Each end of a robot's two levelling links swings on a sealed spherical roller bearing, and this part carries that bearing's inner ring. Measure from the face of the casting that it stands in:

- below the face is a 30 mm socket, 20 mm deep, with an M12 thread in its floor;
- above it a spacer ring takes the first 12.5 mm;
- then comes the bearing, 30 mm bore and 25 mm wide;
- a cap closes the outer end, with a 3 mm long spigot inside the bearing's bore.

One M12 screw runs from the cap through everything into the socket's floor. It has to clamp cap, inner ring and spacer hard against the casting. The link loads the bearing's middle with up to 6 kN, sideways and in both directions. Fitters must be able to slide the bearing on by hand. We need 1,600 a year.

The load acts 25 mm above the casting's face, so the pin sees 6,000 × 25 = 150 N m there. A 30 mm pin with a 13.5 mm hole for the screw has a section modulus of about 2,540 mm³, which gives 59 MPa. That is easy for 42CrMo4, and leaves room for shocks.

Length matters more than strength. From the socket's floor to the bearing's outer face is 20 + 12.5 + 25 = 57.5 mm. I make the pin 54.3 mm long, 3.2 mm short of that. The cap's spigot takes 3 mm, and 0.2 mm stays free, so the screw clamps the inner ring and never the pin.

It is a plain hollow cylinder, turned from bar. The outside is ground to 29.99 mm, because the same surface fits both the socket and the bearing and must slide without rattling. Chamfers of 0.6 mm at both ends help it in, and it is blackened against rust.

The model, in build123d:

```python
"""Link pin. It stands on the socket's floor at z = 0, so the casting's face is at z = 20."""

import math
from dataclasses import dataclass
from build123d import *

PZ = (0, 0, 1)
PITCH = {3: 0.5, 4: 0.7, 5: 0.8, 6: 1, 8: 1.25, 10: 1.5, 12: 1.75, 16: 2, 20: 2.5}  # ISO 261, coarse
CLEAR = {3: 3.4, 4: 4.5, 5: 5.5, 6: 6.6, 8: 9, 10: 11, 12: 13.5, 16: 17.5, 20: 22}  # ISO 273, medium
LEAD_IN = 0.6  # chamfer of bores, spigots and shaft ends


def length_of(steps):
    return sum(length for _, length in steps)


@dataclass
class Turned:
    """A round piece from z = 0 up: (diameter, length) of each step outside and inside."""
    outer: tuple
    inner: tuple = ()
    holes: tuple = ()
    pitch: float = 0  # of a thread on the last step


EYE_BEARING = (30, 62, 25)
PIN_SEAT = (EYE_BEARING[0], 20)  # socket of a link pin
EYE_HALF = 20
EYE_GAP = 5
LINK_LAND = EYE_GAP + EYE_HALF - EYE_BEARING[2] / 2
LINK_SHANK = PIN_SEAT[1] + LINK_LAND + EYE_BEARING[2] - 3.2
LINK_PIN = Turned(((EYE_BEARING[0] - 0.01, LINK_SHANK),), ((CLEAR[12], LINK_SHANK),))


def outline(points, plane=Plane.XY):
    """A sketch through corners (x, y) or (x, y, radius)."""
    with BuildSketch(plane) as sketch:
        with BuildLine():
            path = []
            for k, p in enumerate(points):
                before, here, after = (Vector(q[:2]) for q in (points[k - 1], p, points[(k + 1) % len(points)]))
                if len(p) < 3 or not p[2]:
                    path.append((here, here))
                    continue
                a, b = (before - here).normalized(), (after - here).normalized()
                half = math.acos(a.dot(b)) / 2
                reach = p[2] / math.tan(half)
                ThreePointArc(here + a * reach, here + (a + b).normalized() * (p[2] / math.sin(half) - p[2]), here + b * reach)
                path.append((here + a * reach, here + b * reach))
            for (_, start), (end, _) in zip(path, path[1:] + path[:1]):
                if (end - start).length > 1e-6:
                    Line(start, end)
        make_face()
    return sketch.sketch


def facing(at, out=PZ, x=None):
    return Plane(origin=at, x_dir=x, z_dir=out).location


def round_body(points, at=(0, 0, 0), out=PZ):
    """A profile (r, z) revolved about an axis."""
    with BuildPart() as part:
        revolve(outline(points, Plane.XZ), Axis.Z)
    return part.part.moved(facing(at, out))


def cut(*tools):
    add(list(tools), mode=Mode.SUBTRACT)


def tap_drill(d):
    return round(d - PITCH[d] + 0.01, 1)


def drill(*sets):
    """Cuts sets of holes. The drill of a blind thread runs three pitches further."""
    for h in sets:
        r = h.d / 2
        mouth = [(h.sink[0] / 2, 0.5), (h.sink[0] / 2, -h.sink[1]), (r, -h.sink[1])] if h.sink else [(h.cone / 2, 0), (r, r - h.cone / 2)] if h.cone else [(r, 0)]
        if h.broken:
            mouth[:1] = [(h.sink[0] / 2 + h.broken, 0), (h.sink[0] / 2, -h.broken)]
        floor = [(r, -h.depth)]
        if h.kind == "tap" and not h.through:
            floor += [(tap_drill(h.d) / 2, -h.depth), (tap_drill(h.d) / 2, -h.depth - 3 * PITCH[h.d])]
        tool = round_body([(0, mouth[0][1]), *mouth, *floor, (0, floor[-1][1])])
        cut(*(tool.moved(facing(p, h.out)) for p in h.at))


def contour(steps, side=1, open_end=True):
    """The (r, z) line of turned steps, outside (1) or inside (-1), with a chamfer on each free corner."""
    points, z = [], 0
    for k, (d, length) in enumerate(steps):
        rise = [side * (d - steps[n][0]) / 2 if 0 <= n < len(steps) else 9 * (n < 0 or open_end) for n in (k - 1, k + 1)]
        first, last = (LEAD_IN if step > LEAD_IN else 0 for step in rise)
        r, back = d / 2, d / 2 - side * LEAD_IN
        points += [(back, z), (r, z + first)] if first else [(r, z)]
        z += length
        points += [(r, z - last), (back, z)] if last else [(r, z)]
    return points


t = LINK_PIN

length, deep = length_of(t.outer), length_of(t.inner)
inside = contour(t.inner, -1, deep >= length - 1e-6)[::-1]
with BuildPart() as part:
    revolve(outline(contour(t.outer) + ([] if deep >= length - 1e-6 else [(0, length), (0, deep)]) + inside, Plane.XZ), Axis.Z)
    drill(*t.holes)

result = part.part
```
